A thumb lock on pruning shears slides between two positions and must click into each. This part is its track, lying flat on the steel jaw. Datum: bolt axis, x along the slide.

- An M8 bolt passes through at the origin; a nut with a 17.9 mm flange clamps down on it.
- The lock's 3.55 mm stem moves from x = 17.5 to x = 24.5.
- Round the stem, a plastic cone is pressed down with 5.5 N. It is 4.7 mm across at its lower end and widens upward, with its flank at 40° to the plate. It should sink about 0.5 mm at each end of travel, stay clear of the jaw, and ride up in between.
- The button above is 14.2 mm across and clears the top face by 0.3 mm.
- A screw head 10.5 mm across is centred at x = 39.1.
- Thousands of clicks, outdoors; 200,000 a year.

The click comes from the window's shape alone. At both ends the window is 6 mm wide, so the cone sinks (6 - 4.7) / 2 × tan 40° ≈ 0.55 mm. The plate is 0.8 mm thick, so the cone stays off the jaw. Between them a waist of 4.1 mm is narrower than the cone's end and lifts it right out, while the stem still passes. Ramps at 35° lead onto the waist, so the thumb feels a rise and not a wall.

Hard spring steel strip resists wear from the cone. Stamping makes the whole outline and window, and nickel plating protects it.

Round the bolt the plate is 21 mm wide, to carry the whole flange. The tail is 13.5 mm wide, which leaves strips of 3.75 mm beside the track. It ends at 32.7 mm, about 1 mm short of the screw head. The window widens to 7.6 mm near the bolt.

CAD program (FreeCAD, mm):

```python
"""Slotted plate."""

import FreeCAD as App
import Part
from FreeCAD import Vector
from math import radians, sin, tan

LOCKED = 17.5
TRAVEL = 7


def both_sides(corners):
    return [(x, -y, r) for x, y, r in corners] + corners[::-1]


PLATE_T, PLATE_R, TAIL_R, PLATE_END, PLATE_HOLE = 0.8, 10.5, 6.75, 32.7, 8.4
PLATE = both_sides([(-PLATE_R, PLATE_R, PLATE_R - 0.05), (4.8, PLATE_R, PLATE_R - 0.3),
                    (8.1, TAIL_R, 0.6), (PLATE_END, TAIL_R, TAIL_R - 0.05)])
TRACK, WAIST, RAMP = 3, 2.05, 35  # half widths of the window; the waist is the detent between locked and free
RAMP_FOOT = TRACK * tan(radians(RAMP / 2))
RAMP_TOP = RAMP_FOOT + (TRACK - WAIST) / tan(radians(RAMP))
WINDOW = both_sides([(9, 3.8, 0.6), (13, 3.8, 2), (15, TRACK, 2), (LOCKED + RAMP_FOOT, TRACK, 1), (LOCKED + RAMP_TOP, WAIST, 0.6),
                     (LOCKED + TRAVEL - RAMP_TOP, WAIST, 0.6), (LOCKED + TRAVEL - RAMP_FOOT, TRACK, 1), (29.8, TRACK, 2.9)])


def rounded(corners):
    """The closed line through corners, each rounded to its radius."""
    points = [Vector(x, y, 0) for x, y, _ in corners]
    arcs = []
    for i, (_, _, r) in enumerate(corners):
        corner = points[i]
        back = (points[i - 1] - corner).normalize()
        ahead = (points[(i + 1) % len(points)] - corner).normalize()
        half = back.getAngle(ahead) / 2
        start = corner + back * (r / tan(half))
        middle = corner + (back + ahead).normalize() * (r / sin(half) - r)
        end = corner + ahead * (r / tan(half))
        arcs.append((start, middle, end))
    edges = []
    for i, (start, middle, end) in enumerate(arcs):
        edges.append(Part.LineSegment(arcs[i - 1][2], start).toShape())
        edges.append(Part.Arc(start, middle, end).toShape())
    return Part.Wire(edges)


plate = Part.Face(rounded(PLATE)).extrude(Vector(0, 0, PLATE_T))
plate = plate.cut(Part.makeCylinder(PLATE_HOLE / 2, PLATE_T))
plate = plate.cut(Part.Face(rounded(WINDOW)).extrude(Vector(0, 0, PLATE_T)))

result = plate
Part.show(result)
```
